All lines of a robot plug in at one place on the outside of a 45 mm high rail, whose slot at mid-height takes M8 nuts with ribs that bite through the rail's oxide. Design the panel for it, measuring up from that slot. It holds eleven round connectors and one air union, all with M16 threads and nuts 19 mm across flats. The connectors go in from behind with their cables moulded on, and reach 30 mm back, so they must clear the rail's top at 22.5 mm. It also carries a 68 mm square stop-button box, fixed by four M4 screws on 40 × 54 mm that reach 3.5 mm past the box's wall, and an M8 earth stud that needs bare metal. Somebody will hit that button with a fist, say 200 N. Keep it under 600 mm long. 20 a year.

A flat plate does it: the lower 45 mm lies on the rail, and the upper 55 mm stands free above it. It is S235, laser-cut to 510 × 100 mm.

The thickness is 4 mm, so the stop box's M4 screws thread straight into the plate with five turns and need no nuts behind. A 200 N blow 43 mm up acts 20.5 mm above the rail's edge, which is 4.1 N m. Even if only the 68 mm of plate behind the box carries it, that is 23 MPa, a tenth of the steel's yield strength.

The connectors sit in one row 48 mm up, 25.5 mm above the rail's top. Their pitch is 28 mm, which leaves 6 mm between the corners of neighbouring nuts. The stop box splits the row, seven holes on one side and four on the other, and the air union comes last. Three M8 hold the plate to the slot, 180 mm apart. It is powder-coated, with the rail seat, the holes, a 16 mm spot under each of the three M8 heads and the earth stud's seat left bare. The frame is bonded through those screws and their ribbed nuts, so no powder may lie under the heads.

CAD program (FreeCAD, mm):

```python
"""Socket plate."""

import FreeCAD as App
import Part
from FreeCAD import Vector

CLEAR = {3: 3.4, 4: 4.5, 5: 5.5, 8: 9, 12: 13}
P = 45
HALF = P / 2
SHEET, SHEET_R = 4, 3  # the plate's thickness, and the radius of its corners
PANEL_L = 510
PANEL_H = 100
PANEL_ROW = 48
PANEL_BOLTS = (-180, 0, 180)
SOCKET_HOLE = 16.3
SOCKET_STEP = 28
SOCKETS = [-200 + SOCKET_STEP * i for i in range(7)] + [72 + SOCKET_STEP * i for i in range(4)]
STOP_AT = (20, 43)
AIR_AT = 200
STOP_FIXING = (40, 54)
EARTH_AT = -234
STOP_SCREWS = [(STOP_AT[0] + i * STOP_FIXING[0] / 2, STOP_AT[1] + j * STOP_FIXING[1] / 2) for i in (-1, 1) for j in (-1, 1)]

plate = Part.makeBox(PANEL_L, PANEL_H, SHEET, Vector(-PANEL_L / 2, -HALF, 0))
corners = [e for e in plate.Edges if e.BoundBox.ZLength > SHEET / 2]
plate = plate.makeFillet(SHEET_R, corners)

holes = []
for x, y in [(x, 0) for x in PANEL_BOLTS] + [(EARTH_AT, PANEL_ROW)]:
    holes.append(Part.makeCylinder(CLEAR[8] / 2, SHEET + 2, Vector(x, y, -1)))
for x in (*SOCKETS, AIR_AT):
    holes.append(Part.makeCylinder(SOCKET_HOLE / 2, SHEET + 2, Vector(x, PANEL_ROW, -1)))
for x, y in STOP_SCREWS:
    holes.append(Part.makeCylinder(4 / 2, SHEET + 2, Vector(x, y, -1)))

result = plate.cut(holes)
Part.show(result)
```
